House a dual camera that pitches in a yoke. Origin on the pitch axis, which is x; the camera looks along -y.

- Sensor board 23.2 x 17.2 x 0.8 mm, back at y = -1.8; it gives off 0.9 W.
- Front face: flange 26.8 x 20.8 mm, R3.9, at y = -10; spigot 24.6 x 18.6 mm.
- Motor rotor: face at x = 13.8, 13 mm across, M1.4 screws at z = ±4.2, driven from inside or through the far side; 4 mm lead bore.
- Bearing 10 x 3 mm, inner face at x = -15.6; leads pass through its middle.
- Yoke: cheeks at x = ±20.3, web at y = 14.8.
- A fixed lug, 24° wide, points down beside the bearing, 4.75 to 5.95 mm from the axis, and reaches in to x = -18.85.

The camera turns 35° up and 110° down, and must stop 5° beyond each. Build 50,000 a year, light.

The shell has to hold motor and bearing in line, lead heat away and stop its own swing. I mould it in PC-ABS as a box open at the front, with walls of 1.0 to 1.2 mm; slides from both sides form the motor holes and the bearing seat.

On the motor side a low pad meets the rotor at x = 13.8. On the other side a 13 mm boss reaches x = -19.8, 0.5 mm short of the cheek. It holds the bearing in a 10.15 mm glued seat against a shoulder; two notches in the shoulder let a driver through to the motor screws.

The boss's end has an arc-shaped notch for the lug. It spans 145° of travel, 5° more at each end and the lug's own 24°: 179°.

Eight ribs, 1 mm thick, end at y = -1.8 and seat the board. Filler round them, from z = ±5.6 outward and so clear of the motor screws, carries the board's heat into the walls. It conducts 2 W/m K; the ribs, at about 0.2, add nothing to that. The back edges are bevelled and pass the web 2.5 mm away.

The part in CadQuery (millimetres):

```python
"""Camera housing. Built about the pitch axis; open at the front."""

import math
import cadquery as cq

DRAFT = 0.7
COVE, ROOT = 0.6, 0.4  # radii of the inside corners between walls, and at the roots of ribs and bosses
GIMBAL_D, GIMBAL_H, GIMBAL_BORE, GIMBAL_HOLES = 13, 6.5, 4, (4.2, -4.2)
PITCH_X = 20.3
PITCH_RANGE, PITCH_OVERRUN, PITCH_LUG = (-35, 110), 5, 24  # a fixed lug stops the limp camera before its leads wind up
IDLE_BEARING = (6, 10, 3)
IDLE_X = PITCH_X - 4.7
IDLE_SEAT = IDLE_BEARING[1] + 0.15
CAMERA_W, CAMERA_H, CAMERA_R, CAMERA_FRONT, CAMERA_BACK = 27, 21, 4, 10, 8.5
SENSOR_SEAT = 1.8


def tan(degrees):
    return math.tan(math.radians(degrees))


def polar(r, degrees):
    return r * math.cos(math.radians(degrees)), r * math.sin(math.radians(degrees))


def outline(y, d):
    """The camera's outline at y, moved inward by d."""
    a, b, r = CAMERA_W / 2 - CAMERA_R, CAMERA_H / 2 - CAMERA_R, CAMERA_R - d
    return (
        cq.Workplane("XZ", origin=(0, y, 0))
        .moveTo(-a, -b - r)
        .lineTo(a, -b - r)
        .tangentArcPoint((a + r, -b), relative=False)
        .lineTo(a + r, b)
        .tangentArcPoint((a, b + r), relative=False)
        .lineTo(-a, b + r)
        .tangentArcPoint((-a - r, b), relative=False)
        .lineTo(-a - r, -b)
        .tangentArcPoint((-a, -b - r), relative=False)
        .close()
        .val()
    )


def stack(*levels):
    """A solid through the camera's outline at levels (y, inset)."""
    return cq.Workplane(obj=cq.Solid.makeLoft([outline(y, d) for y, d in levels], True))


def pitch_track():
    """The notch in the camera's idle boss in which the lug runs."""
    room = PITCH_LUG / 2 + PITCH_OVERRUN
    r, a0, a1 = GIMBAL_D / 2 + 0.1, 180 + PITCH_RANGE[0] - room, 180 + PITCH_RANGE[1] + room
    return (
        cq.Workplane("ZY", origin=(1.8 - PITCH_X, 0, 0))
        .lineTo(*polar(r, a0))
        .threePointArc(polar(r, (a0 + a1) / 2), polar(r, a1))
        .close()
        .extrude(10)
    )


half, side = CAMERA_W / 2, PITCH_X - GIMBAL_H
floor, bevel = CAMERA_BACK - 1.1, CAMERA_BACK - 2.5  # where the room's back and its walls begin
rib_x = (7.5, 2.5, -2.5, -7.5)


def in_cove(edge):
    """The edges around the room's floor and around the top of its bevel."""
    c = edge.Center()
    return abs(c.x) < half - 0.5 and min(abs(c.y - floor), abs(c.y - bevel)) < 0.05


def at_rib_root(edge):
    """The edges where the ribs meet the floor and the walls."""
    c, box = edge.Center(), edge.BoundingBox()
    on_rib = any(x - 0.6 < box.xmin and box.xmax < x + 0.6 for x in rib_x)
    return on_rib and abs(c.z) < 9.5 and (c.y > 5 or abs(c.z) > 9)


# the shell, with the idle boss at -x and the motor's seat at +x
housing = stack((CAMERA_BACK, 2), (CAMERA_BACK - 2, 0.1), (0, 0), (-CAMERA_FRONT, 0.12))
x0, x1 = 1 - half, 0.5 - PITCH_X
idle_boss = (
    cq.Workplane("XY")
    .polyline([(x0, 0), (x0, GIMBAL_D / 2), (x1, GIMBAL_D / 2 - (x0 - x1) * tan(DRAFT)), (x1, 0)])
    .close()
    .revolve(360, (0, 0), (1, 0))
)
housing = housing.union(idle_boss)
housing = housing.edges(cq.selectors.BoxSelector((-half - 0.1, -6, -6), (-half + 0.2, 6, 6))).fillet(ROOT)
housing = housing.union(cq.Workplane("YZ", origin=(half - 1, 0, 0)).circle(GIMBAL_D / 2).extrude(side - half + 1))

# the camera's room
camera_room = stack((floor, 2.5), (bevel, 1.3), (-CAMERA_FRONT - 0.1, 1.12))
housing = housing.cut(camera_room)
housing = housing.edges().filter(in_cove).fillet(COVE)

# ribs that seat the sensor
ribs = (
    cq.Workplane("XZ", origin=(0, CAMERA_BACK - 0.8, 0))
    .rarray(5, 2 * 8.1, 4, 2)
    .rect(1, 3.2)
    .extrude(CAMERA_BACK - 0.8 + SENSOR_SEAT, taper=DRAFT)
    .intersect(camera_room)
)
housing = housing.union(ribs)
housing = housing.edges().filter(at_rib_root).fillet(ROOT)

# two screw holes and the cable hole of the gimbal motor's seat; at the idle end
# the screw holes notch the bearing's shoulder to pass the driver of the motor's screws
motor_holes = (
    cq.Workplane("YZ")
    .circle(GIMBAL_BORE / 2)
    .pushPoints([(0, z) for z in GIMBAL_HOLES])
    .circle(1.5 / 2)
    .extrude(30, both=True)
)
# the idle bearing's seat
idle_seat = cq.Workplane("YZ", origin=(-IDLE_X, 0, 0)).circle(IDLE_SEAT / 2).extrude(-10)
idle_shoulder = cq.Workplane("YZ", origin=(-10, 0, 0)).circle((IDLE_SEAT - 1.4) / 2).extrude(-20)

result = housing.cut(motor_holes).cut(idle_shoulder).cut(idle_seat).cut(pitch_track())
```
